Needed: 200 a year. The part stands between the two body plates of a drone, above one half of a landing leg's mounting, and passes the landing load into both plates.

- Datum: the block's centre on the lower plate, y pointing outboard.
- The plates are 2 mm thick and 36 mm apart.
- M3 screws enter from below and from above at y = ±12 mm, each reaching 6 mm past its plate.
- A 3 mm dowel at the centre locates leg, plate and block. It stands 5.5 mm above the lower plate and must stay in this part.
- Hard landing: 88 N upward, acting 146 mm outboard. Landing on one corner: 360 N upward at the centre, with 8.6 N m tilting it outboard.
- The body's side wall begins at y = 17.5 mm; leads begin 17 mm inboard.
- The side wall has two eyes, each 5 mm high, that surround the block near the lower and the upper plate. Their openings are 8.6 x 32.6 mm, centred on the block, and the wall is lowered over the block from above.
- Outdoor use.

The landing load is mostly a moment: 88 N x 0.146 m = 12.9 N m. Over the 24 mm between the screws it becomes 12.9 / 0.024 = 540 N of pull or push, which M3 threads in aluminium take easily. The corner load gives as much: 360 / 2 + 8.6 / 0.024 = 540 N. One solid block keeps both screws in line and works the two plates as a pair.

I saw it from 8 x 32 mm flat bar in 6061-T6 and face it to 36 mm. At 32 mm long it leaves 4 mm of metal beyond each screw's centre and stays 1.5 mm clear of the side wall between the eyes. In the eyes it has 0.3 mm of play on every side, so it can't grow in length or width.

Each end has two M3 threads, 8 mm deep for 6 mm of screw. In the middle of the lower end, a hole reamed to 2.98 mm and 6 mm deep holds the dowel by its press fit. A small countersink leads it in.

CAD program (build123d, mm):

```python
"""Leg block. Carries a leg's bending into both plates."""

from build123d import *

M3 = 3
M3_DEPTH = 8
DOWEL_D = 3
DOWEL_TIGHT = 2.98
LEAD_IN = 0.5
GAP = 36  # between the plates
LEG_SCREW_Y = (94, 118)
LEG_BLOCK = (8, 32)
LEG_DOWEL_HOLE = 6
UP = (Align.CENTER, Align.CENTER, Align.MIN)
FLIP = Rot(180, 0, 0)
LEG_BLOCK_HOLES = [(0, y - sum(LEG_SCREW_Y) / 2) for y in LEG_SCREW_Y]

with BuildPart() as block:
    Box(*LEG_BLOCK, GAP, align=UP)
    with Locations(*[end * Pos(*at) for end in (Pos(0, 0, GAP), Rot(180, 0, 0)) for at in LEG_BLOCK_HOLES]):
        Hole(M3 / 2, M3_DEPTH)
    with Locations(FLIP):
        CounterSinkHole(DOWEL_TIGHT / 2, DOWEL_D / 2 + LEAD_IN / 2, LEG_DOWEL_HOLE, 90)

result = block.part
```
